Children push this toy rover over card road tiles, and its wheels should grip and run quietly. The tyre sits on a finished ABS hub. Datum: the tyre's middle, on the wheel's axis; positive is outward.

- Hub rim: 12 mm across, from -3.2 to 4. A central bead on it is 13.2 across and 1.6 wide, with four gaps 1.6 wide.
- The axle is 8 mm above the road.
- A carrier rail lies at -3.8 on the inner side. The toy's body comes down to 9 mm above the axis.
- Road joints are up to 1 mm high; the toy slides sideways a little in bends.
- A child may pull the tyre with 67 N, and it must not come off or peel.
- A lean on the toy puts up to 100 N on one wheel.
- Quantity: 80,000 yearly.

A stretched-on ring could be peeled off, so the tyre is moulded straight over the hub, in a TPE grade that bonds to ABS. The material also flows round the bead and into its four gaps, which hold the tyre sideways and in turning even if the bond is poor at some spot. The 67 N pull is still to be tested.

The axle's height fixes the diameter at 16 mm. That gives 2 mm of soft material on the rim and 1.4 over the bead. The width of 6.4 mm leaves 0.6 to the rail. The tread is crowned by 0.4 mm, and the shoulders are rounded 1.6 mm, so the edges don't catch in bends or at tile joints.

Twenty cross grooves, 0.35 mm deep in the middle, give tread. They run out toward the shoulders because the crown falls away below them. The mould parts round the crown.

The model, in CadQuery:

```python
"""Tyre. Moulded over the hub, so its seat is the hub's rim."""

from math import radians, tan
import cadquery as cq

WHEEL_D = 16
DRAFT = 1
HUB_D, HUB_L = 12, 8
BEAD_D, BEAD_W = 13.2, 1.6  # the tyre is moulded over it and bonds to the rim
KEYS, KEY_W = 4, 1.6  # gaps in the bead, which the tyre fills
FACE_PROUD = 0.4
TYRE_W, TYRE_MID = 6.4, 3.6
TYRE_CROWN, TYRE_SHOULDER_R = 0.4, 1.6
GROOVES, GROOVE_W, GROOVE_DEPTH = 20, 0.6, 0.35
LEAD_IN = 0.3
ROOT_R = 0.3  # inside corners of the mouldings


def rise(length, angle):
    return length * tan(radians(angle))


r, seat, half = WHEEL_D / 2, HUB_D / 2, TYRE_W / 2
low, high = -BEAD_W / 2, BEAD_W / 2
lip, straight = HUB_L - FACE_PROUD - TYRE_MID, high + BEAD_W
# The rim leans in from the end of its straight part to its lip, beyond the tyre's side
lean = rise(lip - high, DRAFT) * (half - straight) / (lip - straight)

section = (
    cq.Sketch()
    .arc((r - TYRE_CROWN, -half), (r, 0.0), (r - TYRE_CROWN, half))
    .segment((seat - lean, half))
    .segment((seat, straight))
    .segment((seat, high))
    .segment((BEAD_D / 2, high - LEAD_IN))
    .segment((BEAD_D / 2, low + LEAD_IN))
    .segment((seat, low))
    .segment((seat, -half))
    .close()
    .assemble()
    .vertices(">X")
    .fillet(TYRE_SHOULDER_R)
    .reset()
    .vertices(cq.selectors.BoxSelector((seat - 0.1, low - 0.1, -1), (seat + 0.1, high + 0.1, 1)))
    .fillet(ROOT_R)
    .reset()
)
tyre = cq.Workplane("XZ").placeSketch(section).revolve(360, (0, 0, 0), (0, 1, 0))

# Gaps in the bead, for the tyre's keys
keys = (
    cq.Workplane("XY")
    .polarArray(seat, 180 / KEYS, 360, KEYS)
    .box(BEAD_D - HUB_D, KEY_W, BEAD_W, centered=(False, True, True))
)

# Cross grooves, which run out toward the shoulders
groove = (
    cq.Workplane("XY")
    .placeSketch(cq.Sketch().trapezoid(2 * GROOVE_W, 2 * GROOVE_DEPTH, 65, angle=90))
    .extrude(half, both=True)
)
grooves = (
    cq.Workplane("XY")
    .polarArray(r, 180 / GROOVES, 360, GROOVES)
    .eachpoint(lambda loc: groove.val().moved(loc))
)

result = tyre.union(keys).cut(grooves)
```
